- One of four posts in the frame that carries a serving robot's shoulders and trays.
- Positions: x ±55, y ±28 from the frame's middle.
- Ends: stands on a 4 mm steel foot plate and carries a 4 mm steel top plate, 682.5 mm apart face to face. A third plate ties the four posts 363 mm above the foot plate. The foot plate has a 6.6 mm vent hole under the middle of each post.
- Load on the four together: 100 N m forward, which includes a push of 65 N at the top.
- Room: cables fill the middle out to x ±36; the waist opening round all four posts is 148 x 100.
- The finished frame is coated as one piece and stays dry.
- Needed: 800 a year. Low mass counts, as it sits high in a tall robot.

Four posts share the moment as pull and push: 100 N m / 0.056 m / 2 = 893 N each. That is little for steel, so low mass and easy welding choose the section.

I take stock square tube, 20 x 20 x 1.2 mm in S235. Its 87 mm² see about 10 MPa. The push also sways the posts between the plates: 16 N x 363 / 2 = 2.9 N m each, another 5 or 6 MPa. A post weighs 0.47 kg.

Flat sides give straight welds on all three plates, and the inner face at x 45 leaves 9 mm to the cables. The only operation is a square saw cut at 682.5 mm. There are no holes or end caps: the plates cover the ends, the foot plate's vents let hot air out during welding and coating, and the threads are elsewhere in the frame.

The model, in build123d:

```python
"""Upright. It stands on z = 0, the foot plate's top, about its own middle line and not the frame's."""

from build123d import *

SHOULDER_Z = 1168
CHASSIS_T = 5
CHASSIS_Z = 61
CHASSIS_TOP = CHASSIS_Z + CHASSIS_T
LOWER_PILLAR_H = 150
UPPER_PILLAR_H = 240
LOWER_DECK_T = 2
UPPER_DECK_T = 5
LOWER_DECK_Z = CHASSIS_TOP + LOWER_PILLAR_H
DECK_TOP = LOWER_DECK_Z + LOWER_DECK_T
UPPER_DECK_Z = DECK_TOP + UPPER_PILLAR_H
UPRIGHT = 20
UPRIGHT_WALL = 1.2
FOOT_T = 4
MAST_Z = UPPER_DECK_Z + UPPER_DECK_T
TOP_T = 4
BAR = 30
BAR_WALL = 2
SPIGOT = 25
BAR_SHIFT = (BAR - 2 * BAR_WALL - SPIGOT) / 2  # the shoulder bar lies on the top plate, its middle this far above shoulder height
BAR_Z = SHOULDER_Z + BAR_SHIFT
UPRIGHT_L = BAR_Z - BAR / 2 - TOP_T - FOOT_T - MAST_Z
side = UPRIGHT
wall = UPRIGHT_WALL
length = UPRIGHT_L

with BuildPart() as tube:
    with BuildSketch():
        RectangleRounded(side, side, wall + 1)
        RectangleRounded(side - 2 * wall, side - 2 * wall, 1, mode=Mode.SUBTRACT)
    extrude(amount=length)

result = tube.part
```
